This is the fixed core of a drone's outer-rotor motor, 12,000 a year: it holds the winding and both shaft bearings and passes 211 N of upward thrust and 7 N m of torque to the pod below. Taking the pod's flat top as z = 0, there is a 34.2 mm recess 1.4 mm deep and four M4 clearance holes on a 47 mm circle; two 12 × 28 × 8 mm bearings stand at z = 0 to 8 and 14 to 22, the lower pushed up by a 40 N spring; and the stator, bore 64 mm, sits from z = 7 to 23 with windings 3 mm longer each way. The rotor turns from z = 4 upward outside 97 mm and, over the bearings, from z = 25.5, with a nose up to 17 mm across reaching down to z = 22, while a fixed plug with its seal, 13.5 × 27.5 mm, stands 41.5 mm from the axis, midway between two of the M4 holes and with its long side across the radius. Cooling air must enter from below, past the edges of the flat top, which is 52 mm wide and ends 35 mm from the axis on the side away from the plug.

Stator and bearings must share one axis, or the air gap runs out of true. So I cast one piece in A380 and turn the bearing bore, the pilot and the stator's seat on it. The foot has a 34 mm pilot, 1.2 mm long, and four tapped bosses 10 mm high.

The thrust pulls the shaft upward. The upper bearing's outer ring therefore bears on a 2 mm lip with a 23 mm opening, which clears the rotor's nose. The spring's 40 N adds to the thrust: sheared round 28 mm, the lip sees (211 + 40) / (π × 28 × 2) = 1.4 MPa. The lower ring must slide under its spring, so the 28 mm bore runs straight through to the lip.

The stator's seat is 63.95 mm, which leaves room for adhesive. Over 16 mm of height, 7 N m loads the bond with only 0.07 MPa. Below the windings a rim of 96 mm, 2 mm thick, stays under the rotor. It has seven slots of 9 × 24 mm for air, and a wider gap where the plug stands.

The model, in build123d:

```python
"""Motor base. Carries the stator outside and both bearings inside: the upper one bears on its lip, and the lower one floats on a wave washer. The pod's flat top is at z = 49 here."""

import math
from build123d import *

STOCK = 0.5
COVER_TOP = 49
PHASE_PLUG = (8.5, 22.5)
BEARING_OD = 28
BEARING_W = 8
SPACER_L = 6
BEARING_TOP = COVER_TOP + 2 * BEARING_W + SPACER_L
PILOT_D = 34
PILOT_L = 1.2
BEARING_LIP_D, BASE_HUB_D, BASE_D, BASE_FLOOR, BASE_SCREW_CIRCLE, BASE_BOSS_H = 23, 35, 68, 3.5, 47, 10
BASE_RIM_D, BASE_RIM_T, BASE_VENT, BASE_VENT_R, BASE_VENTS = 96, 2, (9, 24), 40, 8
STATOR_BORE = 64
STATOR_Z = 56
STATOR_H = 16


def outline(points, plane=Plane.XY, corner=0):
    """A closed outline on a plane, with its corners rounded."""
    with BuildSketch(plane) as sketch:
        area = sum(a[0] * b[1] - a[1] * b[0] for a, b in zip(points, [*points[1:], points[0]]))
        Polygon(*(points if area > 0 else points[::-1]), align=None)
        if corner:
            fillet(sketch.vertices(), corner)
    return sketch.sketch


def panel(width, height, corner, plane=Plane.XY, at=(0, 0)):
    with BuildSketch(plane) as sketch:
        with Locations(at):
            RectangleRounded(width, height, corner)
    return sketch.sketch


def discs(d, places=((0, 0),), plane=Plane.XY):
    with BuildSketch(plane) as sketch:
        with Locations(*places):
            Circle(d / 2)
    return sketch.sketch


def drafted(sketch, amount, taper, both=False, mode=Mode.ADD):
    """An extrusion whose walls lean in by taper, as planes and cones."""
    solids = []
    for face in sketch.faces():
        for length in (amount, -amount) if both else (amount,):
            prism = Solid.extrude(face, face.normal_at() * length)
            base = Plane(face.center(), z_dir=face.normal_at() * length)
            sides = [f for f in prism.faces() if abs(f.normal_at().dot(base.z_dir)) < 0.5]
            solids.append(prism.draft(sides, base, taper))
    add(solids, mode=mode)


def level(z):
    return Plane.XY.offset(z)


def circle_of(d, count, start=0):
    return [(d / 2 * math.cos(math.radians(start + k * 360 / count)), d / 2 * math.sin(math.radians(start + k * 360 / count))) for k in range(count)]


BASE_SCREWS = circle_of(BASE_SCREW_CIRCLE, 4, 45)
BASE_TOP, STATOR_TOP = BEARING_TOP + 2, STATOR_Z + STATOR_H


def base_casting(stock=STOCK):
    z0, floor, seat, hub = COVER_TOP - stock, COVER_TOP + BASE_FLOOR, STATOR_BORE / 2, BASE_HUB_D / 2
    bore, pilot = BEARING_OD / 2 - stock, PILOT_D / 2 + stock
    profile = [(bore, z0 - PILOT_L), (pilot, z0 - PILOT_L), (pilot + 0.2, z0), (BASE_D / 2, z0), (BASE_D / 2 - 0.3, STATOR_Z + stock), (seat + stock + 0.5, STATOR_Z + stock), (seat + stock, STATOR_TOP), (seat - 2.2, STATOR_TOP), (seat - 3, floor),
               (hub + 0.8, floor), (hub, BASE_TOP), (BEARING_LIP_D / 2, BASE_TOP), (BEARING_LIP_D / 2, BEARING_TOP - stock), (bore - 0.8, BEARING_TOP - stock)]
    with BuildPart() as base:
        revolve(outline(profile, Plane.XZ), Axis.Z)
        drafted(discs(8.6, BASE_SCREWS, level(floor - 0.5)), BASE_BOSS_H - BASE_FLOOR + 0.5, 3)
        with BuildPart():  # the rim under the rotor, with the cooling air's inlets and a gap for the phase plug
            revolve(outline([(seat, z0), (BASE_RIM_D / 2 + stock, z0), (BASE_RIM_D / 2 + stock - 0.1, COVER_TOP + BASE_RIM_T), (seat, COVER_TOP + BASE_RIM_T)], Plane.XZ), Axis.Z)
            for k in range(BASE_VENTS):
                size, r = (BASE_VENT, BASE_VENT_R) if k else ((20, PHASE_PLUG[1] + 6), BASE_D / 2 + 10.2)
                drafted(panel(*size, 3, Plane(Rot(0, 0, 180 + k * 360 / BASE_VENTS) * level(z0).location), (r, 0)), BASE_RIM_T + stock, -4, mode=Mode.SUBTRACT)
    return base.part


seat, bore, pilot, foot = STATOR_BORE / 2 - 0.025, BEARING_OD / 2, PILOT_D / 2, COVER_TOP - PILOT_L
with BuildPart() as base:
    add(base_casting())
    split(bisect_by=level(foot), keep=Keep.TOP)
    revolve(outline([(pilot - 0.3, foot), (60, foot), (60, STATOR_Z), (BASE_RIM_D / 2, STATOR_Z), (BASE_RIM_D / 2, COVER_TOP), (pilot, COVER_TOP), (pilot, foot + 0.3)], Plane.XZ), Axis.Z, mode=Mode.SUBTRACT)
    revolve(outline([(0, foot), (bore + 0.5, foot), (bore, foot + 0.5), (bore, BEARING_TOP), (0, BEARING_TOP)], Plane.XZ), Axis.Z, mode=Mode.SUBTRACT)
    revolve(outline([(seat, STATOR_Z), (40, STATOR_Z), (40, STATOR_TOP), (seat - 0.5, STATOR_TOP), (seat, STATOR_TOP - 0.5)], Plane.XZ), Axis.Z, mode=Mode.SUBTRACT)
    extrude(discs(4, BASE_SCREWS, level(COVER_TOP)), BASE_BOSS_H, mode=Mode.SUBTRACT)

result = base.part
```
